This piece carries the two rear castors of a 71 kg indoor robot. Positions are in mm from the floor point midway between the drive wheels; y runs to the rear.

- Castors: swivel axes at x ±96, y 176; top plates 60 x 60 with four 5.5 holes on a 48 square, upper faces at z 100. Wheels trail 20 and swivel freely.
- Support: four posts with M8 threads at (±70, 104) and (±18, 206), their tops also at z 100.
- Three M4 pillars of an electronics tray stand on it at (±78, 130) and (0, 192).
- Load: a 2 kN upward knock on one castor, in any swivel position, without lasting bend.
- Drips of oxidising disinfectant are possible.
- 500 a year.

Castor plates and posts meet at one height, so a flat plate does the job without a bend or weld. The castor's axis lies 56 mm outside the line through its two posts, and the trail can add 20 mm. The knock therefore bends the plate with 2 kN × 76 mm = 152 N m. Only the part of that line behind the hollow carries this across, since the tip at the front post ends at the hollow. It measures 83 mm, less one 9 mm hole; at 9.53 mm thick the remaining 74 mm give about 136 MPa. Stress peaks at the castor seats come on top, so I take S355 rather than plain mild steel.

The thickness also lets the castors' M5 screws thread straight into the plate, with no nuts above. The tray's pillars get M4 threads the same way.

The outline is laser cut: a lobe round each castor plate, a rim of 13 mm about the posts, and a hollow between the front posts where nothing bears. Radii of up to 30 mm ease the inner corners. Holes are drilled and tapped in a jig, then the plate is powder coated with its threads plugged.

The model, in FreeCAD:

```python
"""Castor bridge. Flat plate on four posts, for the two rear castors. Its underside is z = 0 here, which lies 100 above the floor."""

import math

import FreeCAD as App
import Part
from FreeCAD import Vector

PLATE_T = 9.53
CLEAR = {3: 3.4, 4: 4.5, 5: 5.5, 6: 6.6, 8: 9}  # clearance holes, ISO 273 medium
CASTOR = (96, 176)
CASTOR_PLATE = 60
CASTOR_HOLES = 48
CASTOR_POSTS, BRIDGE_RIM = [(s * x, y) for x, y in ((70, 104), (18, 206)) for s in (-1, 1)], 13  # they carry the rear castors' bridge
TRAY_SCREWS = [(-50, -146), (50, -146), (-78, 130), (78, 130), (0, 192)]
SIDES = (-1, 1)


def grid(size, centre=(0, 0)):
    return [(centre[0] + i * size[0] / 2, centre[1] + k * size[1] / 2) for i in SIDES for k in SIDES]


def section(rows):
    """A closed outline through rows of (x, y, corner radius)."""
    corners = [Vector(x, y, 0) for x, y, radius in rows]
    arcs = []
    for i, (x, y, radius) in enumerate(rows):
        corner = corners[i]
        back = (corners[i - 1] - corner).normalize()
        ahead = (corners[(i + 1) % len(corners)] - corner).normalize()
        angle = back.getAngle(ahead) / 2
        reach = radius / math.tan(angle)
        middle = corner + (back + ahead).normalize() * (radius / math.sin(angle) - radius)
        arcs.append((corner + back * reach, middle, corner + ahead * reach))
    edges = []
    for i, arc in enumerate(arcs):
        edges.append(Part.Arc(*arc).toShape())
        edges.append(Part.LineSegment(arc[2], arcs[(i + 1) % len(arcs)][0]).toShape())
    return Part.Face(Part.Wire(edges))


def mirrored(rows):
    """A whole outline from its +x half."""
    return rows + [(-row[0], *row[1:]) for row in reversed(rows)]


def drilled(*groups):
    """Cylinders through the plate for groups of (points, diameter)."""
    return [Part.makeCylinder(d / 2, PLATE_T, Vector(x, y, 0)) for points, d in groups for x, y in points]


def turned_round(points):
    return points + [(-x, -y) for x, y in points]


CASTORS = turned_round([(s * CASTOR[0], CASTOR[1]) for s in SIDES])  # the rear pair, then the front pair from the left
CASTOR_SCREWS = [p for centre in CASTORS for p in grid((CASTOR_HOLES, CASTOR_HOLES), centre)]

(front_x, front_y), (rear_x, rear_y), rim = CASTOR_POSTS[1], CASTOR_POSTS[3], BRIDGE_RIM
(x, y), half = CASTOR, CASTOR_PLATE / 2 + 4
outline = [(front_x - rim, y - half + 10, 25), (front_x - rim, front_y - rim, 10), (front_x + rim, front_y - rim, 10), (x + half, y - half, 20), (x + half, y + half, 8),
           (x - half, y + half, 30), (rear_x + rim, rear_y + rim, 30)]
bridge = section(mirrored(outline)).extrude(Vector(0, 0, PLATE_T))
bridge = bridge.cut(drilled((CASTOR_POSTS, CLEAR[8]), (CASTOR_SCREWS[:8], 5), (TRAY_SCREWS[2:], 4)))

result = bridge
Part.show(result)
```
